This is the left of two inset doors on a bathroom vanity's cupboard. Measure across from the left post's inner face and down from the underside of the rail above.

1. The opening's middle is at 321 mm, where the right door begins. Gaps to post, rail and right door are about 3 mm.
2. The door's face is flush with the frame; its back meets a buffer 16 mm behind that.
3. A rail behind the door has its top edge 337 mm down, which the door must hide. Nothing limits the door above 360 mm.
4. Two concealed hinges have cups 35 mm across and 11.5 mm deep, centred 26.5 mm across and 63.5 and 283.5 mm down. Each has two 3.5 mm screws, 48 mm apart and 6 mm further from the post.
5. A pull with M4 threads at 128 mm centres stands 289 mm across, its middle 115 mm down. It takes 200 N.
6. Steam and splashes; machining from one face; 1,000 a year.

A solid oak slab this wide would swell into its 3 mm gaps, so the door is 16 mm moisture-resistant plywood with an oak face. The board is cut 315.5 x 340 mm, 0.5 mm short on every edge, for veneer edging that covers the plies. Edged, it is 341 mm high and laps the rail behind by 7 mm.

All the work is done with the inner face up. The cup bores are 35.3 mm wide and 12.5 mm deep, so the hinge never bottoms, and 3.5 mm of board stays under them. The hinge screws get 2.5 mm pilots, 13 mm deep.

For the pull I drill two 4.5 mm holes right through and use machine screws from inside. At 200 N each takes 100 N, and an 8 mm screw head presses on the board with about 3 MPa. Wood screws would rely on a few plies.

CAD program (CadQuery, mm):

```python
"""Left door, without its edging.

The origin is the middle of the inner face, with x toward the left post and y up.
The post's inner face is at x = 161.25 and the underside of the rail above at y = 173.5.
"""

import cadquery as cq

WIDTH = 762
POST = 60
POST_L = 760
LIFT = 8  # the posts' lower ends above the floor, from which the heights (_Z) count
FRAME_Z = LIFT + POST_L
LONG = WIDTH - 2 * POST
RAIL_H = 48
RAIL_Z = FRAME_Z - RAIL_H
SCREW_CLEAR = 4.5
GAP, DOOR_Z = 3, LIFT + 368
DOOR_T, BAND = 16, 0.5  # veneered board, and its edge veneer as trimmed
DOOR_W, DOOR_H = (LONG - 3 * GAP) / 2, RAIL_Z - GAP - DOOR_Z
BOARD_W, BOARD_H = DOOR_W - 2 * BAND, DOOR_H - 2 * BAND
DOOR_X, DOOR_MID_Z = (DOOR_W + GAP) / 2, DOOR_Z + DOOR_H / 2
HANDLE_X, HANDLE_Z = 32, LIFT + 597
HANDLE_PITCH = 128
CONCEALED_HINGE_CUP = 35  # cup diameter, bored in the door
CONCEALED_HINGE_DEPTH = 11.5  # cup depth
CONCEALED_HINGE_SY = 48  # cup screws, apart
CONCEALED_HINGE_SZ = 6  # cup screws, from the cup's middle, away from the door's edge
CONCEALED_HINGE_EDGE = 9  # cup's rim from the cabinet side's inner face, into the opening (minus: over the side's edge)
HINGE_PITCH = 220
CUP_BORE, CUP_BORED, CUP_AT = CONCEALED_HINGE_CUP + 0.3, CONCEALED_HINGE_DEPTH + 1, CONCEALED_HINGE_EDGE + CONCEALED_HINGE_CUP / 2
CUP_SCREW_AT = CUP_AT + CONCEALED_HINGE_SZ
HINGE_PILOT = 2.5
CUP_PILOT_DEEP = 13
HINGE_ZS = [DOOR_MID_Z + s * HINGE_PITCH / 2 for s in (-1, 1)]


def door_holes(hand):
    """Cups, cup screws and handle screws, seen from inside; hand is 1 for the left door and -1 for the right."""
    jamb, ys = DOOR_W / 2 + GAP, [z - DOOR_MID_Z for z in HINGE_ZS]
    return ([(hand * (jamb - CUP_AT), y) for y in ys],
            [(hand * (jamb - CUP_SCREW_AT), y + s * CONCEALED_HINGE_SY / 2) for y in ys for s in (-1, 1)],
            [(hand * (HANDLE_X - DOOR_X), HANDLE_Z - DOOR_MID_Z + s * HANDLE_PITCH / 2) for s in (-1, 1)])


hand = 1

cups, pilots, handle = door_holes(hand)
result = (
    cq.Workplane("XY")
    .rect(BOARD_W, BOARD_H)
    .extrude(-DOOR_T)
    .pushPoints(cups)
    .hole(CUP_BORE, CUP_BORED)
    .pushPoints(pilots)
    .hole(HINGE_PILOT, CUP_PILOT_DEEP)
    .pushPoints(handle)
    .hole(SCREW_CLEAR)
)
```
